Background: in a folded power tool two pairs of shafts meet end to end inside a gear case, and each pair needs a coupling that simply slides on during assembly.

- Pair one: both ends are hexagons 6.0 mm across flats, with corners turned to 6.8 mm. They are 11.5 and 11 mm long and stand 2 mm apart, with 8 mm shoulders behind them.
- Pair two: a 6.0 mm hexagon 11 mm long faces a 5.9 mm one 15 mm long, 0.8 mm away. Behind the first is an 8 mm shoulder; behind the second the shaft is 7 mm round. A fixed tube, 8 mm inside and 10 mm outside, surrounds that shaft and ends 13.2 mm from its tip.
- The narrower of the two guard tubes around them has a bore of 11.4 mm.
- 3.4 Nm at peak, reversing, at 12,800 rpm, in grease.
- One design for both places: 800 a year.

The first pair sets the length: its shoulders stand 24.5 mm apart, so the sleeve is 24 mm long. It can shift only 0.5 mm there and always covers more than 10 mm of each hexagon. In the other place, with a 15 mm hexagon, the shaft's own 7 mm round begins 1.8 mm inside the fixed tube, so the sleeve can shift 1 mm and rub on the tube's end at 12,800 rpm. I am therefore asking the shaft's designer to shorten the 5.9 mm hexagon from 15 to 13 mm, on a shaft of the same length, and the tube's designer to cut its end back by 1 mm. The 7 mm round, which turns with the sleeve, then stops it 1.2 mm short of the tube; the shorter hexagon alone would leave only 0.2 mm. The sleeve keeps 13 + 0.8 + 11 - 24 = 0.8 mm to shift, so it can't leave either shaft. It fits both places at 24 mm, but mustn't run in this one until shaft and tube are changed.

One hexagon goes right through, 6.05 mm across flats, so I can broach it in a single pass and the sleeve has no wrong way round. It is turned from heat-treated 42CrMo4, which spares a hardening step that could distort the bore.

The outside is 10.5 mm. That leaves 1.75 mm of wall over the hexagon's corners and 0.45 mm to the narrower guard. Half-millimetre chamfers at both mouths guide the shafts in, since neither joint can be seen when it closes.

The part in CadQuery (millimetres):

```python
"""Coupling sleeve."""

from math import cos, pi
import cadquery as cq

LEAD = 0.5  # chamfer at both ends of the sleeve, inside and outside
HEX = 6
HEX_PLAY = 0.05
COUPLING_D = 10.5
COUPLING_L = 24

hexagon = cq.Workplane("XY").polygon(6, (HEX + HEX_PLAY) / cos(pi / 6)).extrude(COUPLING_L)

sleeve = (
    cq.Workplane("XY")
    .circle(COUPLING_D / 2)
    .circle(HEX / 2)
    .extrude(COUPLING_L)
    .faces("|Z")
    .edges()
    .chamfer(LEAD)
    .cut(hexagon)
)

result = sleeve
```
